- Links a fin outside a pool robot's shell to a pawl inside, so that both turn together through 95°.
- Datum: the robot's middle plane; y outward along the shaft.
- Plain bearings of 6.3 mm: one at y = 76 to 80.2, the other ends at y = 153.6.
- The pawl sits from y = 70 to 75.6, the fin's hub from y = 154 to 164. Both have 6.02 mm bores with a flat 2.3 mm from the centre, facing the same way.
- An M3 screw holds each; they reach in to y = 76.2 and y = 158.5.
- It goes in from inside the shell, outward.
- A push on the fin bends the outer end with 5 N m.
- Chlorinated and salt water, no grease.
- 60,000 a year.

Salt water and no grease call for 316. The shaft is 94 mm of ground 6 mm bar with no shoulder, so it slides out through both bearings. Each end is faced, chamfered and tapped M3, 8 mm deep. The two flats, 5.8 and 10.2 mm long, are milled in one holding, because any twist between them would shift the angle at which the pawl lets go.

The outer end is the weak spot. Flat and tap drill leave about 17 mm³ of section modulus there, so 5 N m makes roughly 290 MPa. Annealed 316 yields from 205 MPa. Soft bar would miss the full push, as the stress passes its yield by about 40%. The shaft is therefore made of hard-drawn 316 that yields from 450 MPa, 1.5 times the stress, so the full push leaves no lasting bend. Soft and hard bar look alike, so the order asks for the mill's tensile test of each batch, and a batch that yields below 450 MPa is sent back.

The model, in FreeCAD:

```python
"""Fin shaft. Its inner end, 70 mm from the robot's middle plane, lies at z = 0, and z runs outward."""

import FreeCAD as App
import Part
from FreeCAD import Vector
from math import radians, tan

FIN_SHAFT_D, FIN_SHAFT_Y, FIN_FLAT, FIN_FLAT_L = 6, (70, 164), 2.3, (5.8, 10.2)


def tapped_hole(sizes, z, way):
    """Thread, tap drill and its 140 degree point, from z along way."""
    thread, drill, tapped, drilled = sizes
    start, axis = Vector(0, 0, z), Vector(0, 0, way)
    hole = Part.makeCylinder(thread / 2, tapped, start, axis)
    bore = Part.makeCylinder(drill / 2, drilled, start, axis)
    point = Part.makeCone(drill / 2, 0, drill / 2 * tan(radians(20)), start + axis * drilled, axis)
    return hole.multiFuse([bore, point]).removeSplitter()


FIN_SHAFT_L = FIN_SHAFT_Y[1] - FIN_SHAFT_Y[0]
SHAFT_TAP = (3, 2.5, 8, 10.5)  # in both ends: thread, tap drill, thread depth, drilled depth

shaft = Part.makeCylinder(FIN_SHAFT_D / 2, FIN_SHAFT_L)  # hard-drawn 316 bar that yields from 450 MPa, tested by the batch
shaft = shaft.makeChamfer(0.3, [e for e in shaft.Edges if isinstance(e.Curve, Part.Circle)])
for end, way, flat in zip((0, FIN_SHAFT_L), (1, -1), FIN_FLAT_L):
    shaft = shaft.cut(Part.makeBox(8, 4 - FIN_FLAT, flat, Vector(-4, FIN_FLAT, min(end, end + way * flat))))
    shaft = shaft.cut(tapped_hole(SHAFT_TAP, end, way))

result = shaft.removeSplitter()
Part.show(result)
```
